Needed: 120 left-hand side panels a year for a painted bedroom dresser. The panel carries three drawer slides and stands on two legs.

Measure from the lower front corner of its inner face: y to the rear, z up.

- Top: a corner rail sits on the panel at z = 578. Its groove is 6.4 wide and 9 deep, centred 9 mm outside the inner face; its outer surface lies 18 mm outside that face.
- Bottom panel: butts on the inner face, z = 0 to 18, with three 8 mm dowels at y = 60, 188 and 316, z = 9, in holes 12 deep in the side.
- Slides: 45 high, centred at z = 114, 304 and 494, with screw holes at y = 58.5, 186.5 and 346.5. Steel 1.2 thick; 4 x 13 screws.
- Legs: 20 mm thick horns lie on the outer face up to z = 100, centred at y = 13 and 364.
- Back: covers the rear edge from y = 394 with a 6 mm flange, held by 3 x 20 screws at z = 200 and 400, midway in the panel's thickness.
- Worst load: 250 N on one slide, 347 mm ahead of the front edge.

A flat painted face glued to several neighbours calls for a board that doesn't move, so the panel is 18 mm MDF, flush with the corner rail inside and out. It is sawn, then drilled and tongued from the inner face, which keeps slides and tongue true to one surface.

The tongue is 6 thick and 8 high. That leaves 0.4 mm of play in the groove's width and 1 mm at its bottom for glue.

The slide load levers on the front screw: 250 x (346.5 + 347) / 288 = about 600 N. Over 4 x 11.8 mm of screw that is 13 MPa on the board. Pilots are 2.8 mm.

Each leg takes three 4 x 35 screws from inside, at z = 30, 53 and 76. All lie below the lowest slide, whose edge is at 91.5, and are countersunk clear of the drawer. They reach 17 mm into the 20 mm horn.

The model, in FreeCAD:

```python
"""Left side. hand: 1 right, -1 left. Origin: the lower front corner of its inner face."""

import FreeCAD as App
import Part
from FreeCAD import Vector

DEPTH = 400
BOARD, CORNER_R = 18, 30
FRONT_H = 188
GAP = 2
FRONT_SET = 3
CASE_H = 2 * BOARD + 3 * FRONT_H + 4 * GAP
SIDE_H = CASE_H - CORNER_R
ROWS = [BOARD + GAP + FRONT_H / 2 + row * (FRONT_H + GAP) for row in (2, 1, 0)]
TONGUE_T = 6
TONGUE_L = 8
DOWEL_YS = (60, 188, 316)
FACE_BORE = 12
FLANGE_T = 6
SIDE_D = DEPTH - FLANGE_T
BACK_ZS = (200, 400)
LEG_YS = (13, 364)
LEG_SCREWS = (30, 53, 76)
CASE_SCREW = (4, 35)
BACK_SCREW = (3, 20)
SLIDE_SCREW = (4, 13, 8, 1.5)
CLEAR, PILOT = {3: 3.2, 4: 4.5, 5: 5.5}, {3: 2, 4: 2.8, 5: 3.5, 6: 4.2}
DOWEL_D = 8  # diameter, and the drill's
SLIDE_T = 1.2  # steel thickness
SLIDE_CX = [37, 165, 325]  # screw holes of the cabinet rail, back from the front end
SLIDE_SET = 0.5  # behind the drawer front
SLIDE_Y = FRONT_SET + BOARD + SLIDE_SET
SLIDE_SPOTS = [(SLIDE_Y + y, z) for z in ROWS for y in SLIDE_CX]

hand = -1

middle = hand * BOARD / 2
outward = Vector(hand, 0, 0)


def inner_holes(spots, diameter, depth):
    return [Part.makeCylinder(diameter / 2, depth, Vector(0, y, z), outward) for y, z in spots]


board = Part.makeBox(BOARD, SIDE_D, SIDE_H, Vector(middle - BOARD / 2, 0, 0))
tongue = Part.makeBox(TONGUE_T, SIDE_D, SIDE_H + TONGUE_L, Vector(middle - TONGUE_T / 2, 0, 0))
side = board.fuse(tongue).removeSplitter()

leg_spots = [(y, z) for y in LEG_YS for z in LEG_SCREWS]
head_r = CASE_SCREW[0]

holes = inner_holes([(y, BOARD / 2) for y in DOWEL_YS], DOWEL_D, FACE_BORE)
holes += inner_holes(SLIDE_SPOTS, PILOT[SLIDE_SCREW[0]], SLIDE_SCREW[1] - SLIDE_T)
holes += inner_holes(leg_spots, CLEAR[CASE_SCREW[0]], BOARD)
holes += [Part.makeCone(head_r, 0, head_r, Vector(0, y, z), outward) for y, z in leg_spots]
holes += [
    Part.makeCylinder(
        PILOT[BACK_SCREW[0]] / 2,
        BACK_SCREW[1] - FLANGE_T,
        Vector(middle, SIDE_D, z),
        Vector(0, -1, 0),
    )
    for z in BACK_ZS
]

for hole in holes:
    side = side.cut(hole)

result = side
Part.show(result)
```
